The spider's legs come off for transport, so each needs a seat on its hinge hub. The hub is a steel cylinder 40 in diameter and 55 long; its axis is the datum. The leg's pipe is 33.7 outside, points straight away from the hub and rests on it with a saddled end. It carries a threaded bar inside, which you may place. A lever of 30 tube, also welded to the hub, rises from it and leans out over the pipe, in the way of a driver from straight above. Fitters must get the leg in and out on site with hand tools and find it tight afterwards. The worst leg bends the joint with 200 N m, or twists it with 150 N m. Anything beyond 180 from the axis would foul the soft cover. Eight to a figure.

A sleeve welded to the hub lets the leg slide in and be clamped. I start from 38 by 3 tube in S355 and bore it out from 32 to 34.3; 0.6 of play lets the leg in by hand. The wall that remains is 1.85.

The sleeve ends 150 from the axis, so the pipe sits about 130 deep. The hub end is coped to 20 mm radius for the weld, and a 0.8 chamfer at the mouth leads the pipe in.

Two 9 mm holes, 34 and 54 from the axis and 15° off the top, take M8 screws that pull sleeve and pipe onto the threaded bar and remove the play. At these holes 200 N m gives about 140 MPa. Paint follows welding, with the bore masked.

CAD program (build123d, mm):

```python
"""Leg socket. Lies along x, with the limb's hinge at its origin. The hub's axis is z, and the top is toward +y."""

from collections import namedtuple
from build123d import *

SOCKET_PIPE = {"type": "tube", "d": 38, "wall": 3}  # bored out
THICK_PIPE = {"type": "tube", "d": 33.7, "wall": 1.7}  # upper legs; precision tube to EN 10305-3
CLEAR = {4: 4.5, 5: 5.8, 6: 6.6, 8: 9, 10: 11, 12: 13}  # clearance holes by thread
HUB_D = 40
HUB_L = 55
Socket = namedtuple("Socket", "stock pipe start end turn")  # its ends from the hinge; the screws are turned so that a driver passes the lever
LEG_SOCKET = Socket(SOCKET_PIPE, THICK_PIPE, 12, 150, 15)
SOCKET_PLAY = 0.6
SOCKET_LEAD = 0.8
SOCKET_BOLTS = (34, 54)
FLOOR = (Align.CENTER, Align.CENTER, Align.MIN)


def bore_mouths(part, d):
    return [edge for edge in part.edges().filter_by(GeomType.CIRCLE) if abs(edge.radius - d / 2) < 0.01 and edge.is_closed]


def socket_screws(section, turn):
    """Where a socket's screws enter a pipe that lies along x."""
    return [Rot(turn, 0, 0) * Location((at, section["d"] / 2, 0), (-90, 0, 0)) for at in SOCKET_BOLTS]


size = LEG_SOCKET

bore, length = size.pipe["d"] + SOCKET_PLAY, size.end - size.start
with BuildPart() as socket:
    with Locations(Plane.YZ.offset(size.start)):
        Cylinder(size.stock["d"] / 2, length, align=FLOOR)
        Cylinder(bore / 2, length, align=FLOOR, mode=Mode.SUBTRACT)
    chamfer(max(bore_mouths(socket, bore), key=lambda edge: edge.center().X), SOCKET_LEAD)
    if size is LEG_SOCKET:
        Cylinder(HUB_D / 2, HUB_L, mode=Mode.SUBTRACT)
    with Locations(*socket_screws(size.stock, size.turn)):
        Cylinder(CLEAR[8] / 2, size.stock["d"], mode=Mode.SUBTRACT)

result = socket.part
```
